A status lamp sits on the underside of a drone's circuit board, and its light has to show at the belly. Measure upward from the belly's outer face. The board's underside is at 8.3 mm, and the lamp on it is less than 1 mm tall. Straight below the lamp the belly has a 2.6 mm hole, through a boss that is 4.4 mm across at its top, 2.5 mm up.

The guide is put in from above, before the belly is fitted. It must not drop out or stand below the belly, and must not touch the lamp, because the board moves slightly on soft mounts. We need 100,000 a year.

The light only has to travel straight down, so a plain round rod will do, moulded in clear polycarbonate. It is 2.4 mm across, for 0.1 mm of room all round in the hole, and 7.1 mm long. That puts its lower end flush with the belly and leaves 1.2 mm under the board, enough for the lamp and some movement.

A collar 4 mm across and 1 mm thick rests on the boss at 2.5 mm. It sets the height, stops the rod from falling through, and gives a place for a drop of glue away from the light's path. The mould parts and is gated at the collar, so both end faces stay polished. A 0.3 mm chamfer at the lower end helps it find the hole.

The model, in FreeCAD:

```python
"""Light guide. It leads the status lamp's light out through the belly."""

import FreeCAD as App
import Part
from FreeCAD import Vector

RING_CREASE_Z = 15.5
DECK_Z = RING_CREASE_Z
BELLY_Z = 8.4
GROMMET_LIP = 1.2
FLIGHT_Z = DECK_Z + GROMMET_LIP
LAMP_D = 2.4
LAMP_COLLAR_D, LAMP_COLLAR_Z = 4, 2.5

collar, top, r = LAMP_COLLAR_Z, FLIGHT_Z - BELLY_Z - 1.2, LAMP_D / 2

guide = Part.makeCone(r - 0.3, r, 0.3).multiFuse([
    Part.makeCylinder(r, collar - 0.3, Vector(0, 0, 0.3)),
    Part.makeCylinder(LAMP_COLLAR_D / 2, 1, Vector(0, 0, collar)),
    Part.makeCone(r, r - 0.1, top - collar - 1, Vector(0, 0, collar + 1)),
]).removeSplitter()

result = guide
Part.show(result)
```
